- Front cap of a small folding camera drone; it carries both headlights and closes the body.
- Datum: middle of the seam with the body, at the height of the lamp axes.
- Body: the seam is straight to 11 mm either side, then swept forward by 10°. Its outline is 30.2 mm to each side, about 4 mm above the datum in the middle, 8.5 mm above it over the lamps and 8.8 mm below it underneath. The body's front wall, 1.3 mm thick, can take 1.7 x 5 mm self-tapping screws from inside at x = ±6.5, 2.4 mm below the datum.
- Headlights: axes at x = ±21.5, front rims 13.8 mm ahead of the datum. Each has a lens 14.0 mm across and 2.8 deep, and behind it a board 12.6 mm across and 0.8 thick with two thin leads to the rear.
- Room: rotor tips pass at x = ±31.6. The tilting camera reaches up to 10.8 mm below the datum.
- Knocks in crashes.
- 200,000 a year.

The nose has to hold two lamps squarely and still come out of a simple mould, so everything in it opens forward or backward. It is injection moulded in ABS, which takes knocks and self-tapping screws.

Each lamp sits in a round hood, about 17.2 mm across at the seam and 16.3 at the rim. That taper is the draft, and it leaves about 1 mm of wall round the lens. The seats are stepped: 14.2 mm wide and 2.8 deep for the lens, then a narrower one to 3.8 mm for the board. Lens and board each have their own stop. A 1.1 mm floor closes the seat, with a hole for the leads.

A hollow bridge with 1.1 mm walls joins the hoods, and blends into them with a 3 mm radius on top and 1.2 in front. Two bosses in it, with 1.35 mm pilot holes 4.8 deep, take the screws from inside, so none shows. At 30 mm to each side, the hoods stay about 1.5 mm inside the rotor tips.

CAD program (build123d, mm):

```python
"""Nose. The front points to -y and z is up; the brief's datum is at (0, -59.5, 40)."""

import math
from build123d import *

THIN = 1.1
DRAFT = 1
FINE_DRAFT = 0.6
PILOT_D = 1.35
BOSS_D = 3.6
PILOT_DEPTH = 4.8
FRONT_SEAM_Z = 40  # height of the lamp axes, and of the seam between the body's two shells
NOSE_Y = -59.5
NOSE_FLAT_X, NOSE_SWEEP = 11, 10  # the nose's seam is straight in the middle and swept forward over the hoods
SHOULDER_Z = 31.2  # underside of the body at the nose's seam
LAMP_X, LAMP_Y, HOOD_R, HOOD_FRONT_R, LENS_R, LENS_H = 21.5, -73.3, 8.7, 8.2, 7.1, 2.8
BRIDGE_Y, BRIDGE_Z, BRIDGE_BLEND, NOSE_SCREW = -67, (44.1, 41), (3, 1.2), (6.5, 37.6)  # blends into the hoods: on top and in front
LAMP_BOARD_R = 6.3
SIDES = (1, -1)
SUB = Mode.SUBTRACT


def slope(degrees):
    return math.tan(math.radians(degrees))


def whole(half):
    """An outline from its right half."""
    return half + [(-p[0], *p[1:]) for p in reversed(half) if p[0]]


def outline(points, inset=0, z=0):
    """A closed wire through corners (x, y) or (x, y, radius), anticlockwise, moved inward by inset (one value, or one a corner)."""
    corners, spots = [], [Vector(p[0], p[1], z) for p in points]
    for k, (p, spot) in enumerate(zip(points, spots)):
        a, b = (spot - spots[k - 1]).normalized(), (spots[(k + 1) % len(spots)] - spot).normalized()
        by, turn = inset[k] if isinstance(inset, list) else inset, math.atan2(a.cross(b).Z, a.dot(b))
        inward = Vector(-a.Y - b.Y, a.X + b.X).normalized()
        spot += inward * (by / math.cos(turn / 2))
        r = max(p[2] - math.copysign(1, turn) * by, 0.2) if len(p) > 2 and p[2] else 0
        run = r * math.tan(abs(turn) / 2)
        corners.append((spot - a * run, spot + inward * math.copysign(r / math.cos(turn / 2) - r, turn), spot + b * run))
    edges = []
    for before, (start, middle, end) in zip(corners[-1:] + corners, corners):
        if (start - before[2]).length > 1e-6:
            edges.append(Edge.make_line(before[2], start))
        if (end - start).length > 1e-6:
            edges.append(Edge.make_three_point_arc(start, middle, end))
    return Wire(edges)


def pin(x, y, z0, z1, d, lean=0, on=Plane.XY):
    """A round boss or core pin: d across at z0, narrowing by lean toward z1."""
    foot = Plane((x, y, z0), x_dir=(1, 0, 0), z_dir=(0, 0, math.copysign(1, z1 - z0)))
    h = abs(z1 - z0)
    return on * (Solid.make_cone(d / 2, d / 2 - h * slope(lean), h, foot) if lean else Solid.make_cylinder(d / 2, h, foot))


def pair(solid):
    return [solid, solid.mirror(Plane.YZ)]


def cut(*solids):
    add(list(solids), mode=SUB)


def ahead_of_seam(back=0, lean=0):
    """All that lies ahead of the nose's seam, moved back by so much; the face leans back below the shells' seam, or above it if lean is negative."""
    plan = whole([(45, -90), (45, NOSE_Y - (45 - NOSE_FLAT_X) * slope(NOSE_SWEEP)), (NOSE_FLAT_X, NOSE_Y)])
    return Solid.make_loft([outline(plan, -back + (z - FRONT_SEAM_Z) * slope(lean), z) for z in (20, 60)], ruled=True)


def nose_body(inset=0):
    """Both lamp hoods and the bridge between them, or with an inset the room behind the lamp seats."""
    back, front = -NOSE_Y - 1, -LAMP_Y - (inset and LENS_H + 1 + inset)
    taper = math.degrees(math.atan((HOOD_R - HOOD_FRONT_R) / (NOSE_Y - LAMP_Y)))
    hood = pin(LAMP_X, FRONT_SEAM_Z, back, front, 2 * (HOOD_R - inset), taper, on=Plane.XZ)
    ends = [(back, BRIDGE_Z[0], 0), (-BRIDGE_Y - inset, BRIDGE_Z[1] + inset / 3, 2.6 - inset / 3)]
    sections = [Plane.XZ.offset(y) * outline(whole([(17, SHOULDER_Z + 0.8 + rise), (17, top + 2.6), (11, top - 0.1, 4), (0, top + 0.1, 60)]), inset) for y, top, rise in ends]
    return [*pair(hood), Solid.make_loft(sections, ruled=True)]


with BuildPart() as nose:
    add(nose_body())
    fillet(nose.faces().sort_by(Axis.Y)[:2].edges(), 0.4)
    on_hoods = lambda kind: [e for e in nose.edges().filter_by(kind) if abs(e.center().X) > LAMP_X - HOOD_R and e.length > 5]
    fillet([e for e in on_hoods(GeomType.BSPLINE) if e.center().Z > FRONT_SEAM_Z], BRIDGE_BLEND[0])
    fillet([e for e in on_hoods(GeomType.CIRCLE) if abs(e.center().Y - BRIDGE_Y) < 0.01], BRIDGE_BLEND[1])
    cut(*nose_body(THIN))
    add(ahead_of_seam(0, FINE_DRAFT), mode=Mode.INTERSECT)
    for s in SIDES:
        x, z = s * NOSE_SCREW[0], NOSE_SCREW[1]
        add(pin(x, z, -NOSE_Y + 0.02, -BRIDGE_Y - 0.6, BOSS_D, -DRAFT, on=Plane.XZ))
        cut(pin(x, z, -NOSE_Y, -NOSE_Y + PILOT_DEPTH, PILOT_D, on=Plane.XZ))
        seats = ((2 * LENS_R, LENS_H, 0), (2 * LAMP_BOARD_R + 0.6, LENS_H + 1, 3), (7.6, LENS_H + 3, 2))  # lens, board, leads
        cut(*[pin(s * LAMP_X, FRONT_SEAM_Z, -LAMP_Y, -LAMP_Y - depth, d, lean, on=Plane.XZ) for d, depth, lean in seats])

result = nose.part
```
